A drone stands on two skids, each carried by a single strut. This piece joins the two tubes. Datum: the middle of the skid, on its axis, y along it.

- Skid: 14 mm carbon tube, 400 mm long, with 3.2 mm holes across it, horizontal, at y ±19.
- Strut: 13.95 mm carbon tube with a 12 mm bore, leaning 21° inboard from vertical. Its lower end lies 28 mm from the datum.
- Two 2.5 mm leads, one from the front and one from the rear, must enter the strut's bore.
- Foam 26 mm across covers the skid on both sides and touches the ground; this piece must not. Charging clamps begin at y ±94, and at least 60 mm of foam goes before each.
- Landings: 164 N spread along the skid, or 109 N on one end of it.
- Outdoors. 80 a year.

The corner landing is the hard one: 109 N x 200 mm = 21.8 N m, bending the joint fore and aft. A print in solid ASA can be thick where that acts, and it forms the 21° angle and the lead passage without extra work. It is printed on its side, so this bending runs along the layers.

A 15 mm thick web spreads from the strut down to the full 52 mm length on the skid. At the lead port, 18 mm up, the print alone carries this and sees about 8 MPa.

The strut is bonded 38 mm deep, the skid through all 52 mm, each in a 14.2 mm bore. Two M3 bolts also hold the skid. The leads come in through a 7 mm port from front and rear and turn up a 12 mm passage. The lower body is 22 mm high, so it stays 2 mm off the ground on uncrushed foam. The bonds need a drop test.

The model, in FreeCAD:

```python
"""Skid tee."""

import FreeCAD as App
import Part
from FreeCAD import Vector

UP = Vector(0, 0, 1)
CLEAR = {2.5: 2.9, 3: 3.4, 4: 4.5}
LEAD_IN = 0.4
LEG_D = 14
LEG_BORE = 12
SPLAY = 21
STRUT_START = 28
SOCKET_W = 20
TEE_D, TEE_HALF, TEE_HEIGHT, TEE_BOLTS, TEE_PORT = 22, 26, 66, (-19, 19), (-2.5, 18)
TEE_WEB, TEE_WEB_HEIGHT = 15, 51
PRINT_PLAY = 0.2


def peg(at, way, d, length):
    return Part.makeCylinder(d / 2, length, Vector(*at), Vector(*way))


def rounded(box, length, radius):
    """The box with its edges of that length rounded."""
    return box.makeFillet(radius, [e for e in box.Edges if abs(e.Length - length) < 1e-6])


def splayed(shape):
    """The shape leaned over from upright about the y axis."""
    return shape.rotated(Vector(0, 0, 0), Vector(0, 1, 0), -SPLAY)


bore = LEG_D + PRINT_PLAY

socket = rounded(
    Part.makeBox(SOCKET_W, 2 * TEE_HALF, TEE_D, Vector(-SOCKET_W / 2, -TEE_HALF, -TEE_D / 2)),
    2 * TEE_HALF, 7)
upright = rounded(
    Part.makeBox(SOCKET_W - 1, SOCKET_W, TEE_HEIGHT, Vector(-(SOCKET_W - 1) / 2, -SOCKET_W / 2, 0)),
    TEE_HEIGHT, 6.5)

# a web fore and aft, for a landing on the skid's end
outline = [(-TEE_HALF, 0), (TEE_HALF, 0), (TEE_HALF, TEE_D / 2), (SOCKET_W / 2, TEE_WEB_HEIGHT), (-SOCKET_W / 2, TEE_WEB_HEIGHT), (-TEE_HALF, TEE_D / 2)]
points = [Vector(-TEE_WEB / 2, y, z) for y, z in outline]
web = Part.Face(Part.makePolygon(points + points[:1])).extrude(Vector(TEE_WEB, 0, 0))

tee = socket.fuse(splayed(upright)).removeSplitter()
tee = tee.fuse(splayed(web)).removeSplitter()

tee = tee.cut(peg((0, -TEE_HALF, 0), (0, 1, 0), bore, 2 * TEE_HALF))
tee = tee.cut(splayed(peg((0, 0, STRUT_START), UP, bore, TEE_HEIGHT)))
# the leads' way
leads_end = TEE_PORT[1] - 5
tee = tee.cut(splayed(peg((0, 0, leads_end), UP, LEG_BORE, STRUT_START - leads_end)))
tee = tee.cut(splayed(peg((TEE_PORT[0], -TEE_HALF, TEE_PORT[1]), (0, 1, 0), 7, 2 * TEE_HALF)))
tee = tee.cut(splayed(Part.makeCone(bore / 2, bore / 2 + LEAD_IN, LEAD_IN, Vector(0, 0, TEE_HEIGHT - LEAD_IN))))
for y in TEE_BOLTS:
    tee = tee.cut(peg((-TEE_D, y, 0), (1, 0, 0), CLEAR[3], 2 * TEE_D))

result = tee.removeSplitter()
Part.show(result)
```
